A magnet ring that tells a motor's angle needs a carrier on the end of the motor shaft. Zero is the shaft's end face, with mm positive rearward.

The steel shaft offers a seat of 39, from −4.0 to 0, for bonding. Its 32 bore holds a rubber seal, flush with the end, which must not creep out. The magnet ring is 50.5 bore, 64.5 outside and 2 thick, and should lie from 3.6 to 5.6. It is set by gauge, so allow 0.3 either way.

Through the middle passes a slow hub, 29 across from 1.0, widening to 44.5 from 2.0 on. Round the shaft, a fixed sheet with a 45 hole has its rear face at −1.0, and screw heads on it rise to 1.0 on PCD 61. The shaft turns at 2,020 rpm, dry. 1,000 a year.

The ring sits well outside and behind its seat, with a slower hub turning inside it, so the section is a stepped cup. Free-cutting steel 11SMnPb30 expands like the shaft it is bonded to. It is turned and parted off from hollow bar, then blackened.

The front collar is 43 mm across and passes through the sheet's 45 mm hole. Behind the sheet the cup widens to 50.5 mm, and a web 1.5 mm thick supports the magnet ring, 1.1 mm above the screw heads. A pilot 1 mm high centres the ring.

An inner lip of 31 mm bore stands 0.3 mm behind the shaft's end. It stops the hub at the end of its setting range and overlaps the 32 mm seal, which therefore stays in.

The recess behind the lip is 46.5 mm across, 1 mm clear all round the slow hub.

CAD program (CadQuery, mm):

```python
"""Motor encoder hub. Holds the magnet ring; its lip ends the setting range and keeps the seal in the shaft's bore.

z runs rearward; the shaft's end face, zero in the brief, is at z = 38.5 here.
"""

import cadquery as cq

EDGE = 0.3
BOND = 0.05
SHOULDER_D = 43
SHAFT_END_Z = 38.5
HUB_SEAT_D = 39
HUB_SEAT_L = 3.5
TRACK_Z = 42.1
MOTOR_TRACK = (50.5, 64.5)
SETTING = 0.3  # the hub slides so far either way on its seat, and is bonded where a gauge sets the magnet ring
MOTOR_HUB_WEB, MOTOR_HUB_PILOT, MOTOR_HUB_RECESS_D, MOTOR_HUB_LIP, MOTOR_HUB_BORE = 1.5, 1, 46.5, 1, 31


def chamfered(corners):
    """(diameter, z) points of a turned outline; a third number chamfers that corner."""
    points = []
    for k, (d, z, *size) in enumerate(corners):
        if not size:
            points.append((d, z))
            continue
        for other in (corners[k - 1], corners[(k + 1) % len(corners)]):
            way = cq.Vector((other[0] - d) / 2, other[1] - z, 0).normalized() * size[0]
            points.append((d + 2 * way.x, z + way.y))
    return points


def half_section(corners):
    return cq.Workplane("XZ").polyline([(d / 2, z) for d, z in chamfered(corners)]).close()


MOTOR_HUB_Z, MOTOR_LIP_Z, MOTOR_HUB_END = SHAFT_END_Z - HUB_SEAT_L, SHAFT_END_Z + SETTING, TRACK_Z + MOTOR_HUB_PILOT
MOTOR_HUB = [
    (MOTOR_HUB_RECESS_D, MOTOR_HUB_END), (MOTOR_TRACK[0] - BOND, MOTOR_HUB_END, EDGE), (MOTOR_TRACK[0] - BOND, TRACK_Z), (MOTOR_TRACK[1], TRACK_Z, EDGE),
    (MOTOR_TRACK[1], TRACK_Z - MOTOR_HUB_WEB, EDGE), (MOTOR_TRACK[0], TRACK_Z - MOTOR_HUB_WEB), (MOTOR_TRACK[0], SHAFT_END_Z, EDGE), (SHOULDER_D, SHAFT_END_Z),
    (SHOULDER_D, MOTOR_HUB_Z, EDGE), (HUB_SEAT_D, MOTOR_HUB_Z, EDGE), (HUB_SEAT_D, MOTOR_LIP_Z), (MOTOR_HUB_BORE, MOTOR_LIP_Z),
    (MOTOR_HUB_BORE, MOTOR_LIP_Z + MOTOR_HUB_LIP), (MOTOR_HUB_RECESS_D, MOTOR_LIP_Z + MOTOR_HUB_LIP)]

hub = half_section(MOTOR_HUB).revolve(360, (0, 0, 0), (0, 1, 0))

result = hub
```
